This piece pushes a row of four touching bottles, 80 mm in diameter, sideways off a running chain. The next bottles keep arriving from the left and must wait meanwhile.

- It bolts to a cylinder's end plate, 110 mm wide and 44 high, with two M6 threads 20 mm either side of the row's centre and 47 mm above the chain.
- Nothing may stand proud of the pushing face.
- Stroke 150 mm at 300 mm/s; force up to 480 N.
- To the right, a fixed stop stands 160 mm from the row's centre.
- To the left, guide rods end 163 mm from centre, and a clamp's bracket lies 168 mm from it, behind the face.
- The bottles' walls are straight up to at least 120 mm.
- Drips of product. Forty a year.

Two jobs, one bent strip. The face pushes the row; a wing folded back at its left end slides across the chain and holds the queue.

The wing is 160 mm long for a stroke of 150, so the queue never finds a gap behind it. The face runs from 158 mm left of centre to 157 right: 3 mm off the stop, and 5 mm off the guide rods. It stands from 27 to 79 mm above the chain, on the bottles' straight wall.

I use 6.35 mm 304. Beyond the end plate, 102 mm of face overhangs. Its share of 480 N gives about 7.9 N m, and 7,900 / 349 mm³ = 23 N/mm², so it stays straight. The thickness also sinks the two countersunk M6 heads flush. The strip is laser-cut and folded once.

The part in OpenSCAD (millimetres):

```openscad
// Pusher plate. Its wing holds the queue back while it is out.
// The row's centre is at x = 60 and the chain's top at z = 815; the face starts at y = 242.5 and pushes toward -y.

$fn = 96;
eps = 0.01;

SIDES = [-1, 1];

function around(middle, size) = [middle - size / 2, middle + size / 2];

T6 = 6.35;
T19 = 19.05;
CLEAR_M6 = 6.6;
ARM_X = 60;
BOTTLE_D = 80;
PUSH_STROKE = 150;
PUSH_Y = 242.5;
PUSH_Z = 862;
ROW_X = around(ARM_X, 4 * BOTTLE_D);
END_STOP_X = ROW_X[1] + T19 / 2;

left = ROW_X[0] + 2;
right = END_STOP_X - T19 / 2 - 3;
wing_end = PUSH_Y + PUSH_STROKE + 10;
height = 52;

function arc(centre, r, from, to, steps = $fn / 4) =
    [for (i = [0 : steps])
        let (a = from + (to - from) * i / steps)
        centre + r * [cos(a), sin(a)]];

// The section of the plate, bent at a radius of two thicknesses.
module folded(t) {
    r = 2 * t;
    bend = [left + r + t, PUSH_Y + r + t];
    polygon(concat(
        [[left, wing_end]],
        arc(bend, r + t, 180, 270),
        [[right, PUSH_Y], [right, PUSH_Y + t]],
        arc(bend, r, 270, 180),
        [[left + t, wing_end]]
    ));
}

// A countersunk hole along +z, with its head at z = 0.
module countersunk(m, clear, depth) {
    translate([0, 0, -eps])
        cylinder(d = clear, h = depth + 2 * eps);
    translate([0, 0, -eps])
        cylinder(r1 = 1.12 * m + eps, r2 = 0, h = 1.12 * m + eps);
}

difference() {
    translate([0, 0, PUSH_Z - 20])
        linear_extrude(height)
            folded(T6);

    for (s = SIDES)
        translate([ARM_X + s * 20, PUSH_Y, PUSH_Z])
            rotate([-90, 0, 0])
                countersunk(6, CLEAR_M6, T6);
}
```
